A 66 mm process conduit runs along the outside of a painting robot, in two clamps. Each clamp needs a post, and we want one design for both places, 600 a year.

Measured from the mounting face, the conduit's centre must stand at least 110 mm out. The clamp is bought: its flat boss has an M10 thread 18 mm deep, and the conduit's centre lies 48 mm beyond the boss's face and 36 mm to one side of the thread. One mounting place is an aluminium casting with an M10 hole tapped 19 mm deep. The other is a 6 mm aluminium cover with an 11 mm hole, and an 8.4 mm high M10 nut behind it.

As the arm moves, the conduit tugs sideways with up to 150 N. If a post works loose, it must not snap before someone notices. Paint mist settles on it, and it is wiped with solvent.

The same post fits both places, and either way round, if both ends are alike: an M10 stud 16 mm long. That leaves 3 mm free in the casting and reaches through cover and nut.

The body is 22 mm across and 78 mm long, so the conduit's centre stands 126 mm out. Its broad shoulders press on the soft aluminium and carry the bending while the post is tight.

The weak spot is the 7.6 mm relief beside each shoulder, which lets the thread run out and the shoulder seat fully. Should the post come loose, the relief takes all of the bending: 150 × 129 / 43 = 450 MPa. Mild steel would bend at once, so I use 42CrMo4, quenched and tempered, which yields at about 750 MPa. Zinc plating protects it from the wiping and the damp.

Yet a loose post is bent at every stroke, and cracks would start early in sharp corners. Those of the relief therefore have a radius of 0.8 mm, which the usual countersink of a tapped M10 hole clears. Even then the steel bears only about 250 MPa for ever at such a notch, so a loose post will crack in time, by estimate after some tens of thousands of full pulls. At a pull every two seconds, a day round the clock brings 86,400 / 2 = 43,200 of them, which may be too many; a shift of eight hours brings 14,400. Both posts must therefore be checked for play before every shift.

Everything but two flats is round, so the post is turned from bar, with 1 mm chamfers on the outer corners, and the flats are milled.

A body round all over would give a spanner no hold, so the post could not be made properly tight. The conduit pulls 36 mm to one side and twists it with up to 150 × 36 = 5400 N mm, or 5.4 N m, which can unscrew a hand-tight post. So the body has two flats at mid-length, 19 mm across and 12 mm long. A spanner there tightens the post to 25 N m in the casting, and holds it against the nut and the clamp.

The model, in OpenSCAD:

```openscad
// Hose post.

$fn = 96;

POST_LENGTH = 78;
POST_D = 22;
POST_STUD = 16;
STUD_D = 10;
LEAD_IN = 1;
POST_RELIEF = [7.6, 3];
RELIEF_R = 0.8;  // in the corners of the reliefs, where a loose post would crack
POST_FLATS = [19, 12];  // across and along; a spanner holds the post here, at mid-length
POST_THREADS = [-POST_RELIEF[1], POST_LENGTH + POST_RELIEF[1]];

// The outline runs past the axis by this much, and is trimmed there.
OVERLAP = 1;

HOSE_POST = [
    [-OVERLAP, -POST_STUD],
    [STUD_D / 2 - LEAD_IN, -POST_STUD],
    [STUD_D / 2, -POST_STUD + LEAD_IN],
    [STUD_D / 2, POST_THREADS[0]],
    [POST_RELIEF[0] / 2, POST_THREADS[0]],
    [POST_RELIEF[0] / 2, 0],
    [POST_D / 2 - LEAD_IN, 0],
    [POST_D / 2, LEAD_IN],
    [POST_D / 2, POST_LENGTH - LEAD_IN],
    [POST_D / 2 - LEAD_IN, POST_LENGTH],
    [POST_RELIEF[0] / 2, POST_LENGTH],
    [POST_RELIEF[0] / 2, POST_THREADS[1]],
    [STUD_D / 2, POST_THREADS[1]],
    [STUD_D / 2, POST_LENGTH + POST_STUD - LEAD_IN],
    [STUD_D / 2 - LEAD_IN, POST_LENGTH + POST_STUD],
    [-OVERLAP, POST_LENGTH + POST_STUD],
];

module half_section() {
    intersection() {
        // rounds the inside corners only
        offset(r = -RELIEF_R) offset(delta = RELIEF_R) polygon(HOSE_POST);
        translate([0, -POST_STUD - OVERLAP])
            square([POST_D, POST_LENGTH + 2 * (POST_STUD + OVERLAP)]);
    }
}

module post() {
    difference() {
        rotate_extrude() half_section();
        for (side = [-1, 1])
            translate([side * (POST_FLATS[0] + POST_D) / 2, 0, POST_LENGTH / 2])
                cube([POST_D, POST_D, POST_FLATS[1]], center = true);
    }
}

post();
```
